The base of a small spray painting arm stands on a pedestal, carries the arm on its first gearbox and hides that joint's motor. Heights are from the pedestal; x runs rearward from the turning axis.
- Pedestal: four M12 bolts on a 210 mm square; two 8 mm dowels, at x = 105, y = 92 and x = -105, y = -92; top 280 mm square, overhang only at the rear.
- Bottom lid: 2 mm sheet on a gasket, clear of the pedestal; seven M4 screws from below, five at radius 99 (every 60° but the rear) and two at x = 100, y = ±69.
- Cables: two M4 clip posts at x = 0, y = ±78 and an M4 earth screw on bare metal at x = -55, y = 55, all from below, seated at height 171.
- Gearbox: 142 mm flange seated at height 181, twelve M5 on 132 mm, pilot 80 mm, input below.
- Motor: 80 mm square, 126 mm long, upright at x = 70, fitted from below on four M5 posts at x = 46 and 80, y = ±50, seated at height 171.
- Shaft seal 200 × 15 mm in the top, under a turning disc at height 226. Eight M6 screws on 162 mm enter the disc from below.
- Connector plate 130 × 174 mm at x = 189, centred at height 115; six M4 screws at y = ±59, heights 35, 115 and 195.
- Stop a lug (14 mm wide, heights 230 to 240, out to radius 125) just past 170° either way from the front-to-rear line.
- Overturning moment 340 N m; paint mist; 200 a year.

The part is a hollow drum with a box behind it, so it is sand cast in A356: 6 mm walls, 1.1° of draft and 2.5 mm of stock where it is machined. A core forms the room for the motor, open at the bottom and rear.

A 9 mm deck carries the gearbox and gives its M5 screws 1.8 diameters of thread. Eight 12 mm holes in the deck let the heads of the disc's M6 screws and a driver through. Small faced pads under the deck set the height of the motor's posts.

The foot is 15 mm thick and stands on four corner pads. The 5.5 mm relief milled between them leaves room for a bottom lid. Each bolt on the pulled side sees about 340 / 0.21 / 2 = 810 N, little for M12.

The rear wall is 10 mm thick, to hold the plate's M4 threads. A 20 mm square block, cast on behind the drum's rim up to height 241, stops the lug.

CAD program (FreeCAD, mm):

```python
"""Base."""

import math
import FreeCAD as App
import Part
from FreeCAD import Vector

DRAFT = 1.1  # on every casting, from its parting
SLOPE = math.tan(math.radians(DRAFT))
STOCK = 2.5  # left on cast faces that are machined
LEAD = 0.5  # lead-in chamfers
MARK_D, MARK_DEEP = 3, 2  # zero marks: a pair across each joint, in line at zero, for a two-pin gauge
PITCH = {3: 0.5, 4: 0.7, 5: 0.8, 6: 1.0, 12: 1.0}
POINT, JIG_POINT = math.tan(math.radians(20)), math.tan(math.radians(31))  # of a 140 and a 118 degree drill
GEAR_OD, GEAR_PCD, GEAR_N, GEAR_M, GEAR_BACK = 142, 132, 12, 5, 80
BELT_PITCH, BELT_TEETH, WHEEL_TEETH, PINION_TEETH = 5, 64, 40, 32
PLATE_M, PLATE_SLOTS = 5, [(x, y) for x in (-24, 10) for y in (-50, 50)]  # motor plate; -x is toward the reducer
FOOT, FOOT_T, FOOT_R, FOOT_EDGE, FOOT_HOLES, FOOT_HOLE = 246, 15, 18, 2, 210, 13
PAD, RELIEF = 37, 5.5  # corner pads under the foot
DRUM_R, DRUM_H, DRUM_BLEND = 105, 225, 12
BOX_X, BOX_Y, BOX_LOW, BOX_TOP, BOX_EAVE, BOX_RIDGE, BOX_R = 189, 75, 19, 221, 210, 122, 5
BOX_BLEND, FOOT_BLEND = 12, 10
STOP_X, STOP_L, STOP_W, STOP_TOP = 108, 20, 20, 241
WALL = 6
DECK_TOP, DECK_LOW, DECK_PAD, DECK_PAD_D = 181, 172, 171, 13  # the deck, and the faced pads under it
MOUTH_R, MOUTH_X, MOUTH_Y = 88, 115, 60  # opening in the bottom
HATCH_W, HATCH_H, HATCH_Z, HATCH_WALL = 104, 146, 115, 10  # opening in the rear
J1_SEAL = (180, 200, 15)
TURRET_PCD, TURRET_N, ACCESS = 162, 8, 12
LOOM_R = 78
EARTH_ANGLE = 135
FOOT_DOWEL, FOOT_DOWEL_OFF = 8, 13
BOTTOM_PCD = 198
PANEL_HOLES = (118, 160)
X, Y, Z = Vector(1, 0, 0), Vector(0, 1, 0), Vector(0, 0, 1)


def polar(r, angle, z=0):
    return Vector(r * math.cos(math.radians(angle)), r * math.sin(math.radians(angle)), z)


def circle(pcd, n, z=0, start=0):
    return [polar(pcd / 2, start + 360 * k / n, z) for k in range(n)]


def prism(points, way):
    return Part.Face(Part.makePolygon([*points, points[0]])).extrude(way)


def turned(profile):
    """A solid about z from (diameter, z) corners."""
    points = [Vector(d / 2, 0, z) for d, z in profile]
    return Part.Face(Part.makePolygon([*points, points[0]])).revolve(Vector(), Z, 360)


def holes(spots, way, profile):
    """The same turned hole at every spot, with its mouth toward the given way."""
    tool = turned([(0, profile[0][1]), *profile])
    return [tool.transformed(App.Placement(p, App.Rotation(Z, way)).toMatrix()) for p in spots]


def bore(at, way, d, depth, lead=0):
    mouth = [(d + 2 * lead, 0), (d, -lead)] if lead else [(d, 0)]
    return holes([at], way, [*mouth, (d, -depth), (0, -depth)])


def drilled(spots, way, d, depth):
    return holes(spots, way, [(d, 0), (d, -depth), (0, -depth)])


def tapped(spots, way, m, depth, through=False):
    if through:
        return drilled(spots, way, m, depth)
    core, low = m - PITCH[m], depth + 3 * PITCH[m]
    return holes(spots, way, [(m, 0), (m, -depth), (core, -depth), (core, -low), (0, -low - core / 2 * POINT)])


def reamed(spots, way, d, depth):
    low = depth + 1
    return holes(spots, way, [(d, 0), (d, -depth), (d - 0.2, -depth), (d - 0.2, -low), (0, -low - (d - 0.2) / 2 * POINT)])


def marked(spots, way, d=MARK_D, depth=MARK_DEEP):
    return holes(spots, way, [(d, 1), (d, -depth), (0, -depth - d / 2 * JIG_POINT)])


def facing(at, way, d, height=STOCK + 0.5):
    """A round face machined at the given place."""
    return bore(at + way * height, way, d, height)


def rounded(corners, y, grow=0):
    """A wire at y through counterclockwise (x, z, radius) corners, grown outward."""
    bends = []
    for i, (x, z, r) in enumerate(corners):
        before, after = corners[i - 1], corners[(i + 1) % len(corners)]
        here = Vector(x, y, z)
        u = (here - Vector(before[0], y, before[1])).normalize()
        v = (Vector(after[0], y, after[1]) - here).normalize()
        half_turn = u.getAngle(v) / 2
        here = here + (Y.cross(u) + Y.cross(v)) * (grow / (1 + u.dot(v)))
        if r:
            r += grow if Y.cross(u).dot(v) < 0 else -grow
        run = r * math.tan(half_turn)
        middle = here + (v - u).normalize() * (r / math.cos(half_turn) - r)
        bends.append((here - u * run, middle, here + v * run))
    edges = []
    for i, (start, middle, end) in enumerate(bends):
        edges.append(Part.LineSegment(bends[i - 1][2], start).toShape())
        if corners[i][2]:
            edges.append(Part.Arc(start, middle, end).toShape())
    return Part.Wire(edges)


def drafted(corners, half):
    """A prism along y that has the outline's size at both ends and is widest at the parting, y = 0."""
    return Part.makeLoft([rounded(corners, -half), rounded(corners, 0, half * SLOPE), rounded(corners, half)], True, True)


def pitch_r(teeth):
    return teeth * BELT_PITCH / (2 * math.pi)


def centres():
    """The distance between the pulleys that the belt's length gives."""
    r1, r2, c = pitch_r(WHEEL_TEETH), pitch_r(PINION_TEETH), 100
    for _ in range(20):
        a = math.asin((r1 - r2) / c)
        c = (BELT_TEETH * BELT_PITCH - r1 * (math.pi + 2 * a) - r2 * (math.pi - 2 * a)) / (2 * math.cos(a))
    return c


POST_SPOTS = [Vector(centres() + x, y, DECK_TOP + STOCK) for x, y in PLATE_SLOTS]
LOOM_SPOTS = [polar(LOOM_R, angle, DECK_TOP + STOCK) for angle in (90, -90, EARTH_ANGLE)]
PAD_SPOTS = [Vector(p.x, p.y, DECK_PAD) for p in POST_SPOTS + LOOM_SPOTS]

BASE_DECK = facing(Z * DECK_TOP, Z, GEAR_OD + 4)
BASE_PILOT = bore(Z * DECK_TOP, Z, GEAR_BACK, DECK_TOP - DECK_LOW, LEAD)
BASE_RIM = facing(Z * DRUM_H, Z, 2 * DRUM_R + 3, 6)
BASE_SEAL = bore(Z * DRUM_H, Z, J1_SEAL[1], J1_SEAL[2] + 1, LEAD)
BASE_GEAR = tapped(circle(GEAR_PCD, GEAR_N, DECK_TOP), Z, GEAR_M, DECK_TOP - DECK_LOW, True)
BASE_ACCESS = drilled(circle(TURRET_PCD, TURRET_N, DECK_TOP + STOCK, 180 / TURRET_N), Z, ACCESS, DECK_TOP + STOCK - DECK_LOW)
BASE_POSTS = tapped(POST_SPOTS, Z, PLATE_M, DECK_TOP + STOCK - DECK_PAD, True)
BASE_LOOM = tapped(LOOM_SPOTS, Z, 4, DECK_TOP + STOCK - DECK_PAD, True)
BASE_PADS = [facing(p, -Z, DECK_PAD_D + 3) for p in PAD_SPOTS]
BASE_BOLTS = drilled([Vector(x * FOOT_HOLES / 2, y * FOOT_HOLES / 2, 0) for x in (-1, 1) for y in (-1, 1)], -Z, FOOT_HOLE, FOOT_T + 1)
BASE_DOWELS = reamed([Vector(way * FOOT_HOLES / 2, way * (FOOT_HOLES / 2 - FOOT_DOWEL_OFF), 0) for way in (1, -1)], -Z, FOOT_DOWEL, 7)
BASE_BOTTOM = tapped(circle(BOTTOM_PCD, 6, RELIEF)[1:] + [Vector(MOUTH_X - 15, way * (MOUTH_Y + 9), RELIEF) for way in (1, -1)], -Z, 4, 6.5)
BASE_MARK = marked([Vector(0, DRUM_R, DRUM_H - 21)], Y)
PANEL_SPOTS = [Vector(BOX_X, y * PANEL_HOLES[0] / 2, HATCH_Z + z * PANEL_HOLES[1] / 2) for y in (-1, 1) for z in (-1, 0, 1)]
BASE_PANEL = tapped(PANEL_SPOTS, X, 4, HATCH_WALL, True)


def keyhole(r, x, y, low, height):
    hole = Part.makeCylinder(r, height, Vector(0, 0, low))
    hole = hole.fuse(Part.makeBox(x, 2 * y, height, Vector(0, -y, low))).removeSplitter()
    corners = [e for e in hole.Edges if e.BoundBox.ZLength > height - 1 and e.CenterOfMass.x > 0 and abs(e.CenterOfMass.y) > 1]
    return hole.makeFillet(6, corners)


def box_blend():
    """The fillet between the drum and a side of the rear box, which runs out under the roof."""
    y = BOX_Y + BOX_BLEND - 0.1
    x = math.sqrt((DRUM_R + BOX_BLEND - 0.1) ** 2 - y**2)
    low = FOOT_T - 2
    blend = prism([Vector(x, y, low), Vector(x * 0.87, y * 0.87, low), Vector(x, BOX_Y - 3, low)], Z * (BOX_TOP - BOX_R - low))
    tool = turned([(0, 0), (2 * BOX_BLEND, 0), (2 * BOX_BLEND, BOX_EAVE - 4), (2 * BOX_BLEND + 4, BOX_TOP), (0, BOX_TOP)])
    return blend.cut(tool.translated(Vector(x, y, 0)))


def foot_blend(plan):
    """The fillet between the foot and a side of the rear box."""
    y, z = BOX_Y + FOOT_BLEND - 0.1, FOOT_T + FOOT_BLEND - 0.5
    wide, high = FOOT_BLEND + BOX_R + 1, FOOT_BLEND + 2
    blend = Part.makeBox(DRUM_R, wide, high, Vector(DRUM_R / 2, y - wide, z - high))
    blend = blend.cut(Part.makeCylinder(FOOT_BLEND, DRUM_R, Vector(DRUM_R / 2, y, z), X))
    return blend.common(plan.translated(Vector(-FOOT_EDGE, 0, 0)))


def base_body():
    half, lean = FOOT / 2, FOOT / 4 * SLOPE
    r = BOX_R + 1
    box = drafted([
        (30, 9, 0), (half - 9, 9, r), (half, BOX_LOW, r), (BOX_X + STOCK, BOX_LOW, r),
        (BOX_X + STOCK, BOX_EAVE, r), (BOX_RIDGE, BOX_TOP, r), (30, BOX_TOP, 0),
    ], BOX_Y)
    box = box.makeFillet(BOX_R, [e for e in box.Edges if abs(abs(e.CenterOfMass.y) - BOX_Y) < 0.01])

    # foot
    plan = prism([
        Vector(half + 3 * lean, -half, -10), Vector(half - lean, half, -10),
        Vector(lean - half, half, -10), Vector(-half - 3 * lean, -half, -10),
    ], Z * 40)
    plan = plan.makeFillet(FOOT_R, [e for e in plan.Edges if e.BoundBox.ZLength > 39 and e.CenterOfMass.y > 0])
    slab = prism([
        Vector(-FOOT, 0, -20), Vector(-FOOT, FOOT, -20),
        Vector(-FOOT, FOOT, FOOT_T - (FOOT - half / 2) * SLOPE), Vector(-FOOT, 0, FOOT_T + half / 2 * SLOPE),
    ], X * (2 * FOOT))
    foot = plan.common(slab)
    foot = foot.makeFillet(FOOT_EDGE, [e for e in foot.Edges if e.BoundBox.ZMin > FOOT_T - 2 and e.CenterOfMass.y > 1])
    body = foot.fuse(foot.mirror(Vector(), Y)).removeSplitter()

    # drum, blended into the foot
    out, down = DRUM_BLEND - 1, DRUM_BLEND + 1.5
    r = (out**2 + down**2) / (2 * out)
    a = math.asin(down / r) / 2
    start, end = Vector(DRUM_R, 0, FOOT_T + DRUM_BLEND), Vector(DRUM_R + out, 0, FOOT_T - 1.5)
    middle = start + Vector(r * (1 - math.cos(a)), 0, -r * math.sin(a))
    sides = Part.makePolygon([end, Vector(0, 0, FOOT_T - 1.5), Vector(0, 0, DRUM_H + STOCK), Vector(DRUM_R, 0, DRUM_H + STOCK), start])
    drum = Part.Face(Part.Wire(sides.Edges + [Part.Arc(start, middle, end).toShape()])).revolve(Vector(), Z, 360)

    # J1 stop
    stop = drafted([
        (STOP_X, STOP_TOP - 26, 2), (STOP_X + STOP_L, STOP_TOP - 26, 2),
        (STOP_X + STOP_L, STOP_TOP, 2), (STOP_X, STOP_TOP, 2),
    ], STOP_W / 2)

    pieces = [drum, box]
    for blend in (box_blend(), foot_blend(plan)):
        pieces += [blend, blend.mirror(Vector(), Y)]
    for piece in [*pieces, stop]:
        body = body.fuse(piece).removeSplitter()
    return body


def base_room():
    # what the core leaves hollow
    rear, floor, roof = BOX_X - HATCH_WALL, BOX_LOW + WALL, BOX_TOP - WALL + 1
    side = BOX_Y - WALL
    box = prism([
        Vector(40, -side, floor), Vector(rear, -side, floor), Vector(rear, -side, BOX_EAVE - WALL + 2),
        Vector(BOX_RIDGE, -side, roof), Vector(40, -side, roof),
    ], Y * (2 * side))
    box = box.makeFillet(4, box.Edges)
    box = box.cut(Part.makeCylinder(DRUM_R, 60, Z * DECK_LOW))

    lower = Part.makeCylinder(DRUM_R - WALL, DECK_LOW - FOOT_T - 2, Z * (FOOT_T + 2))
    lower = lower.makeFillet(3, [e for e in lower.Edges if isinstance(e.Curve, Part.Circle)])
    upper = Part.makeCylinder(J1_SEAL[1] / 2 - STOCK, 56, Z * (DECK_TOP + STOCK))
    upper = upper.makeFillet(3, [e for e in upper.Edges if isinstance(e.Curve, Part.Circle) and e.CenterOfMass.z < DRUM_H])

    room = lower.fuse(box).removeSplitter()
    for p in PAD_SPOTS:
        room = room.cut(Part.makeCylinder(DECK_PAD_D / 2, DECK_LOW - DECK_PAD + 2 * STOCK, p - Z * STOCK))

    hatch = Part.makeBox(30, HATCH_W, HATCH_H, Vector(BOX_X - 20, -HATCH_W / 2, HATCH_Z - HATCH_H / 2))
    hatch = hatch.makeFillet(8, [e for e in hatch.Edges if e.BoundBox.XLength > 29])
    for piece in (
        Part.makeCylinder(GEAR_BACK / 2 - STOCK, 25, Z * (DECK_LOW - 5)),
        upper,
        keyhole(MOUTH_R, MOUTH_X, MOUTH_Y, -10, 45),
        hatch,
    ):
        room = room.fuse(piece).removeSplitter()
    return room


base = base_body().cut(base_room())
base = base.cut(Part.makeBox(400, 400, 20, Vector(-200, -200, -20)))  # underside
base = base.cut(Part.makeBox(FOOT - 2 * PAD, 300, RELIEF, Vector(PAD - FOOT / 2, -150, 0)))
base = base.cut(Part.makeBox(300, FOOT - 2 * PAD, RELIEF, Vector(-150, PAD - FOOT / 2, 0)))
base = base.cut(Part.makeBox(20, 400, 400, Vector(BOX_X, -200, -50)))  # rear face
for tools in (BASE_RIM, BASE_SEAL, BASE_DECK, BASE_PILOT, BASE_GEAR, BASE_ACCESS, *BASE_PADS, BASE_POSTS, BASE_LOOM, BASE_BOLTS, BASE_DOWELS, BASE_BOTTOM, BASE_PANEL, BASE_MARK):
    for tool in tools:
        base = base.cut(tool)

result = base.removeSplitter()
Part.show(result)
```
